Column for a wafer robot's lift, 12 a year. Heights are from the lower edge of the travelling plate behind it, widths from the centreline, depths forward from the face that carries the lift rails.

- Plate: 364 high, with a seat 180.2 wide; M8 threads at ±55 (heights 32 and 227) and ±20 (352).
- Two rails, 20 wide, at ±52, heights 302 to 1092; five M5 screws each, from 332 at 160 pitch. They must lie parallel.
- Three cross blocks, 156 wide and 88 deep, undersides at 186, 262 and 1102, thicknesses 15, 30 and 25; M6 threads in their ends at depths 20 and 68.
- A carriage 152 wide runs between the upper two.
- Right side: M18 switch at height 332, depth 50; cable arm on two M6 screws at height 162, depths 20 and 68; cables tied on at heights 472 and 742, depth 18, each tie through two holes 12 apart.

The gripper weighs 14 kg, centred at depth 380; a 5 kg batch hangs at 683. The lift screw, at depth 54, can push with 2100 N. Sizes in mm.

The column must hold two rails true while a batch hangs far in front. I mill it from solid 6061 as a channel open to the front, so that rail seats, side walls and holes are cut in one piece, with no weld to distort it.

Web and sides are 12 mm thick. Round blocks of 156 × 88 mm this gives 180 × 100 mm outside. The blocks tie the sides together at three heights, and the carriage runs inside with 2 mm a side. The column is 1155 mm long and ends flush with the top block.

Between the rails the web has a land 84 mm wide and 3 mm high. Its edges locate both rails, so they come out parallel without a gauge.

About the lift screw, gripper and batch exert 9.81 × (14 × 0.326 + 5 × 0.629) = 76 N m. With a section of 4.1 × 10⁶ mm⁴ the stress is below 2 MPa. Over 740 mm the column tilts by 76,000 × 740 / (69,000 × 4.1 × 10⁶) = 0.0002, or 0.14 mm at the batch. The lift screw's 2100 N passes through four M6 screws, 525 N each.

The part in CadQuery (millimetres):

```python
"""Mast. x is the brief's width, y its height + 858, z its depth + 12."""

import cadquery as cq

CLEAR = {4: 4.5, 5: 5.5, 6: 6.6, 8: 9, 10: 11}  # ISO 273 medium
GUIDES = {25: (23, 22, 48, 84, 40, (35, 35), 6), 20: (20, 17.5, 44, 77.5, 30, (36, 32), 5)}
MAST_LAND = 3
MAST_LAND_Z = (1230, 1940)
MAST = (180, 100, 12)
MAST_Z = (830, 1985)
MAST_IN = (MAST[0] - 2 * MAST[2], MAST[1] - MAST[2])
MAST_SCREWS = [(side * x, z) for x, z in ((55, 890), (55, 1085), (20, 1210)) for side in (-1, 1)]
LIFT_RAIL_X = 52
LIFT_RAIL_SCREW_Z = range(1190, 1900, 160)
MAST_BLOCKS = {"Motor plate": (1044, 15), "Foot block": (1120, 30), "Top block": (1960, 25)}  # underside, thickness
MAST_BLOCK_SCREWS = (20, 68)
TOW_SCREW_Z = 1020
HOME_SWITCH_AT = (50, 1190)
MAST_TIE_OUT = 18
MAST_TIE_Z = (1330, 1600)
TIE_HOLE = 4.5
TIE_BRIDGE = 12
SWITCH_THREAD = 18


def about(size, middle=0):
    return middle - size / 2, middle + size / 2


def bridges(across=(), upright=()):
    """The holes for ties at these places, round bundles that run along x or along y."""
    return [(x, v, TIE_HOLE) for x, y in across for v in about(TIE_BRIDGE, y)] + [(u, y, TIE_HOLE) for x, y in upright for u in about(TIE_BRIDGE, x)]


def mast_block_screws(block_name):
    z, t = MAST_BLOCKS[block_name]
    return [(out, z + t / 2) for out in MAST_BLOCK_SCREWS]


w, depth, wall = MAST
length = MAST_Z[1] - MAST_Z[0]
low = (True, False, False)

channel = cq.Workplane("XY", origin=(0, MAST_Z[0], wall)).box(MAST_IN[0], length, MAST_IN[1], centered=low)
land = cq.Workplane("XY", origin=(0, MAST_LAND_Z[0], wall)).box(
    2 * LIFT_RAIL_X - GUIDES[20][0], MAST_LAND_Z[1] - MAST_LAND_Z[0], MAST_LAND, centered=low
)
mast_screws = cq.Workplane("XY").pushPoints(MAST_SCREWS).circle(CLEAR[8] / 2).extrude(wall)
rail_screws = (
    cq.Workplane("XY")
    .pushPoints([(x, z) for x in about(2 * LIFT_RAIL_X) for z in LIFT_RAIL_SCREW_Z])
    .circle(5 / 2)
    .extrude(wall)
)
block_screws = (
    cq.Workplane("YZ", origin=(-w / 2, 0, wall))
    .pushPoints([(z, out) for name in MAST_BLOCKS for out, z in mast_block_screws(name)])
    .circle(CLEAR[6] / 2)
    .extrude(w)
)

mast = (
    cq.Workplane("XY", origin=(0, MAST_Z[0], 0))
    .box(w, length, depth, centered=low)
    .cut(channel)
    .union(land)
    .cut(mast_screws)
    .cut(rail_screws)
    .cut(block_screws)
)
for out, z, d in [(*HOME_SWITCH_AT, SWITCH_THREAD), *[(out, TOW_SCREW_Z, 6) for out in MAST_BLOCK_SCREWS], *bridges(upright=[(MAST_TIE_OUT, z) for z in MAST_TIE_Z])]:
    mast = mast.cut(cq.Workplane("YZ", origin=(w / 2 - wall, z, wall + out)).circle(d / 2).extrude(wall))

result = mast
```
